The job is the shaft that carries a toy aircraft's propeller. All heights are on its axis, from the ground.

At the bottom sits an acetal gear with a 3.01 mm bore and a hub from 23.5 to 28.85, pushed on from above; it must neither slip nor pull off downward. Two ball bearings of 3 mm bore follow, at 29 to 31 and 56.5 to 58.5.

The propeller has a blind 3.04 mm bore whose end rests on the shaft's end at 71. From 67.1 up its bore has a flat, 1.12 mm from the axis, which drives it. An M1.6 x 3 screw crosses its boss at height 64, square to that flat; it holds the propeller on and must find its thread when the propeller is pushed home.

Lift is 1.5 N upward, torque 22 mN m, speed 4,800 rpm. It flies over wet grass. We need 300,000 a year.

Bearings and propeller fix the diameter at 3 mm. Wet grass calls for stainless steel, and at 300,000 a year the blank is headed from wire, with little waste.

The head, 4.6 mm across and 1 mm thick, sits under the gear's hub. The propeller's lift pulls the shaft up, the head pushes on the hub, and the hub passes the force to the lower bearing. No clip or ring is needed.

A straight knurl of 3.1 mm runs along the lower 4.6 mm of the hub's 5.35 mm. It is 0.09 mm wider than the bore, so it bites into the acetal and carries the torque. Above it the shaft is ground for a light push fit in the bearings.

At the top, a flat 1.1 mm from the axis drives the propeller and sets its angle, so that the M1.6 tapped cross hole at 64 lines up with the screw. The screw then only holds the propeller on. The end is chamfered by 0.3 mm to find the bearings and the bore.

CAD program (build123d, mm):

```python
"""Rotor shaft."""

from build123d import *

PROP_SCREW = 1.6
LEAD_IN = 0.3
GEAR_HUB_Z = 23.5
SHAFT_D, SHAFT_TOP = 3, 71
KNURL_D, KNURL_L = 3.1, 4.6  # straight knurl in the gear's bore, drawn plain
SHAFT_HEAD_D, SHAFT_HEAD = 4.6, 1
FLAT_Y, FLAT_Z = 1.1, 66.5  # a flat on its top end clocks and drives the propeller
PROP_SCREW_Z = 64

r, knurl_top, head_low = SHAFT_D / 2, GEAR_HUB_Z + KNURL_L, GEAR_HUB_Z - SHAFT_HEAD
with BuildPart() as shaft:
    with BuildSketch(Plane.XZ) as section:
        Polygon((0, head_low), (SHAFT_HEAD_D / 2, head_low), (SHAFT_HEAD_D / 2, GEAR_HUB_Z), (KNURL_D / 2, GEAR_HUB_Z), (KNURL_D / 2, knurl_top), (r, knurl_top),
                (r, SHAFT_TOP - LEAD_IN), (r - LEAD_IN, SHAFT_TOP), (0, SHAFT_TOP), align=None)
        fillet(section.vertices().group_by(Axis.X)[-1], LEAD_IN)
    revolve(axis=Axis.Z)
    with Locations(Plane((0, 0, PROP_SCREW_Z), z_dir=(0, 1, 0))):
        Hole(PROP_SCREW / 2)  # tapped M1.6
    with Locations((0, FLAT_Y, FLAT_Z)):
        Box(SHAFT_D, r, SHAFT_TOP - FLAT_Z, align=(Align.CENTER, Align.MIN, Align.MIN), mode=Mode.SUBTRACT)

result = shaft.part
```
